Design the panel that closes a tractor's nose below the bonnet. It lets cooling air in, shields the radiator from knocks, and carries two work lamps of 0.7 kg.

All positions are from the ground under the rear axle: x right, y forward, z up. The bonnet's lower edge is at z 1,925 and reaches y 4,120 on the centre line, with a 1,500 mm arc in plan. The side panels end at y 3,700, 1,488 mm apart outside at the top and 1,422 at z 1,300. Supports with M8 threads stand inside both sides at y 3,750: their faces lie at x ±733 at z 1,887 and x ±713 at z 1,440. The radiator behind has a core 640 wide, from z 1,390 to 1,870, with its front at y 3,697. Its fan is 430 mm across. Each lamp has a 22 mm stud at x ±470, z 1,772, and a body 210 mm wide and 84 high.

It gets stones, dust and washing, from -10 to 40 °C. 150 a year.

Air decides the face. The fan's circle is π/4 × 0.43² = 0.145 m², so the openings should add up to at least that. Eight slots of 620 × 34 mm give 0.167 m², and the ribs behind them cover 0.005 m² of that, which leaves 0.162 m². The slots lie at a pitch of 62 mm in front of the core, with 28 mm bars between them, and end about 60 mm short of the lamp bodies.

Alone, the bars are too weak to shield the radiator. Each is an ABS strip of 28 × 6 mm, and if it were held only at the ends of its 620 mm, a push of some 50 N in the middle would snap it inward. So three upright ABS ribs, 6 mm thick and 40 deep, are cemented on edge behind the bars at x 0 and ±155, from z 1,350 to 1,880. The bars then span 155 mm. A rib steadies a bar but doesn't clamp it, so 200 N between two ribs stresses the bar to 200 × 155 / 6 / 168 = 31 N/mm², against about 40 at yield; with two ribs it would be 41. Beside three ribs, seven slots would leave only 0.142 m² for the air, hence the eighth at z 1,834.

The panel is 6 mm ABS, vacuum-formed in one piece with its returns along both sides. A router cuts the slots afterwards, so the tool stays plain. The ribs are sawn from the same sheet and go in last, with solvent cement.

The front repeats the bonnet's 1,500 mm arc and tucks back 8° toward its lower edge at z 1,300. An 80 mm radius leads into the sides. Gaps of 8 mm to the bonnet and side panels leave room for growth, and the four screw holes are 13 mm for M8, so the panel can slide on its supports.

The part in CadQuery (millimetres):

```python
"""Nose panel."""

import math
import cadquery as cq

SIDES = (1, -1)  # right, left


def both_sides(half):
    """The right half of an outline or pattern, followed by its mirror image."""
    return [*half, *[(-p[0], *p[1:]) for p in reversed(half) if p[0]]]


SKIN = 6
BELT = 1925  # lower edge of the top shell
SEAM = 8
SHELL_ROWS = [  # y, half width, top of the side band, shoulder set in, shoulder set down, crown
    (-900, 1168, 2110, 170, 5, 2325), (-450, 1168, 2125, 200, 5, 2425), (100, 1168, 2130, 215, 0, 2476), (520, 1168, 2130, 215, 0, 2482),
    (1000, 1095, 2170, 170, 5, 2498), (1500, 955, 2270, 75, 5, 2536), (2000, 865, 2310, 35, 5, 2545),
    (2600, 820, 2240, 55, 20, 2495), (3400, 770, 2105, 85, 20, 2340), (4250, 690, 2010, 90, 15, 2095)]
NOSE_Y = 4120
CHIN_LEAN = 8
NOSE_RADIUS = 1500
NOSE_EDGE = 80
FLANK_TOP, FLANK_BOTTOM, FLANK_TUCK = BELT - SEAM, 740, 120
WING_END, CHIN = 3700, 1300
GRILLE_SLOT, GRILLE_LEVELS = (620, 34), range(1400, 1850, 62)
GRILLE_RIB, GRILLE_RIBS_AT = (6, 40, 535), both_sides([(155, 1612), (0, 1612)])  # thickness, depth, length; x, and height of the middle measured along the leaning front
CEMENT = 0.2  # the solvent softens both faces, and a rib sinks into the skin by this much
HEADLAMP_AT = (470, 1760)  # x, and height measured along the leaning front; the stud comes out at z 1,772
BELT_Z = BELT - 6
OUTRIGGER = 8
OUTRIGGER_Z = 1400
TAB, TAB_REACH, PAD = (36, 50, 8), 32, (30, 8)  # a tab stands on a plate, and a rubber pad lies between it and the skin
BELOW = (BELT_Z, -1)
LOW = (OUTRIGGER_Z + OUTRIGGER, 1)
FIXINGS = [(3750, *BELOW), (3750, *LOW)]
STUD = 22
SKIN_HOLE = 13

# The plane in which the nose's round front is drawn; its origin is the foremost point of the belt line.
NOSE_PLAN = cq.Plane((0, NOSE_Y, BELT), (1, 0, 0), (0, math.sin(math.radians(CHIN_LEAN)), math.cos(math.radians(CHIN_LEAN))))


def flipped(point, side=-1):
    return cq.Vector(side * point.x, point.y, point.z)


def facing(origin, way):
    """A plane whose z points along way; its y points up."""
    return cq.Plane(origin, cq.Vector(0, 0, 1).cross(way), way)


def shell_row(y):
    """The sizes of the shell at y, on curves through SHELL_ROWS that never overshoot them."""
    rates = [[(v - u) / (b[0] - a[0]) for u, v in zip(a, b)] for a, b in zip(SHELL_ROWS, SHELL_ROWS[1:])]
    slopes = [rates[0], *([2 * p * q / (p + q) if p * q > 0 else 0 for p, q in zip(a, b)] for a, b in zip(rates, rates[1:])), rates[-1]]
    k = max([0] + [i for i, row in enumerate(SHELL_ROWS[:-1]) if row[0] <= y])
    step = SHELL_ROWS[k + 1][0] - SHELL_ROWS[k][0]
    t = (y - SHELL_ROWS[k][0]) / step
    return [(1 + 2 * t) * (1 - t) ** 2 * a + t * (1 - t) ** 2 * step * p + t * t * (3 - 2 * t) * b + t * t * (t - 1) * step * q
            for a, b, p, q in zip(SHELL_ROWS[k], SHELL_ROWS[k + 1], slopes[k], slopes[k + 1])][1:]


def flank_point(y, z):
    return cq.Vector(shell_row(y)[0] - FLANK_TUCK * ((BELT - z) / (BELT - FLANK_BOTTOM)) ** 2, y, z)


def flank_normal(y, z):
    return (flank_point(y + 1, z) - flank_point(y - 1, z)).cross(flank_point(y, z + 0.001) - flank_point(y, z - 0.001)).normalized()


def under_flank(y, z, depth):
    """The point of the section at y that lies depth under the surface."""
    n = flank_normal(y, z)
    return flank_point(y, z) - cq.Vector(n.x, 0, n.z) * (depth / (1 - n.y ** 2))


def stations(start, end):
    count = max(round((end - start) / 90), 4)
    return [start + (end - start) * k / count for k in range(count + 1)]


def flank_section(y, depth, low):
    right = [under_flank(y, low + (BELT + 60 - low) * k / 6, depth) for k in range(7)]
    left = [flipped(p) for p in reversed(right)]
    return cq.Wire.assembleEdges([
        cq.Edge.makeSpline(right, parameters=list(range(7))),
        cq.Edge.makeLine(right[-1], left[0]),
        cq.Edge.makeSpline(left, parameters=list(range(7))),
        cq.Edge.makeLine(left[-1], right[0]),
    ])


def chin_body(depth):
    sections = [flank_section(y, depth, CHIN - 80) for y in stations(WING_END - 50, SHELL_ROWS[-1][0])]
    front = cq.Workplane(NOSE_PLAN).workplane(offset=-1500).center(0, -NOSE_RADIUS).circle(NOSE_RADIUS - depth).extrude(3000)
    return (
        cq.Workplane(obj=cq.Solid.makeLoft(sections))
        .intersect(front)
        # the upright edges between the round front and the flanks
        .edges().filter(lambda e: e.BoundingBox().zlen > 500 and e.Center().y > WING_END)
        .fillet(NOSE_EDGE - depth)
    )


def grille_ribs():
    """The middles of the ribs behind the bars; each rib stands square to the skin and leans with it."""
    out = NOSE_RADIUS - SKIN + CEMENT - GRILLE_RIB[1] / 2
    return [cq.Location(NOSE_PLAN) * cq.Location((0, -NOSE_RADIUS, z - BELT))
            * cq.Location((0, 0, 0), (0, 0, 1), -math.degrees(math.asin(x / NOSE_RADIUS))) * cq.Location((0, out, 0))
            for x, z in GRILLE_RIBS_AT]


def on_flank(y, z, side):
    return facing(flipped(flank_point(y, z), side), flipped(flank_normal(y, z), side))


def on_nose(x, z):
    ahead = math.sqrt(NOSE_RADIUS ** 2 - x ** 2)
    return facing(NOSE_PLAN.toWorldCoords((x, ahead - NOSE_RADIUS, z - BELT)), NOSE_PLAN.xDir * x + NOSE_PLAN.yDir * ahead)


def fixing(y, face, way, side):
    """Where a screw goes through the panel, so that its tab stands on the plate's face."""
    z = face + way * TAB_REACH
    for _ in range(4):
        place = on_flank(y, z, side)
        z += face - way * min(way * place.toWorldCoords((0, -way * TAB_REACH, -SKIN - PAD[1] - back)).z for back in (0, TAB[2]))
    return place


panel = (
    chin_body(0)
    .intersect(
        cq.Workplane("XY", origin=(0, WING_END + SEAM, CHIN))
        .box(3000, NOSE_Y + 100 - WING_END - SEAM, FLANK_TOP - CHIN, centered=(True, False, False))
    )
    .cut(chin_body(SKIN))
)

slots = (
    cq.Workplane("XZ", origin=(0, WING_END, 0))
    .pushPoints([(0, z) for z in GRILLE_LEVELS])
    .slot2D(*GRILLE_SLOT)
    .extrude(-600)
)
panel = panel.cut(slots)

for place in grille_ribs():  # after the slots, which would cut them
    panel = panel.union(cq.Workplane(cq.Plane(place)).box(*GRILLE_RIB))

skin_holes = [(fixing(*at, side), SKIN_HOLE) for side in SIDES for at in FIXINGS]
skin_holes += [(on_nose(*at), STUD + 0.5) for at in both_sides([HEADLAMP_AT])]
for place, d in skin_holes:
    panel = panel.cut(cq.Workplane(place).workplane(offset=0.5).circle(d / 2).extrude(-(SKIN + 2)))

result = panel
```
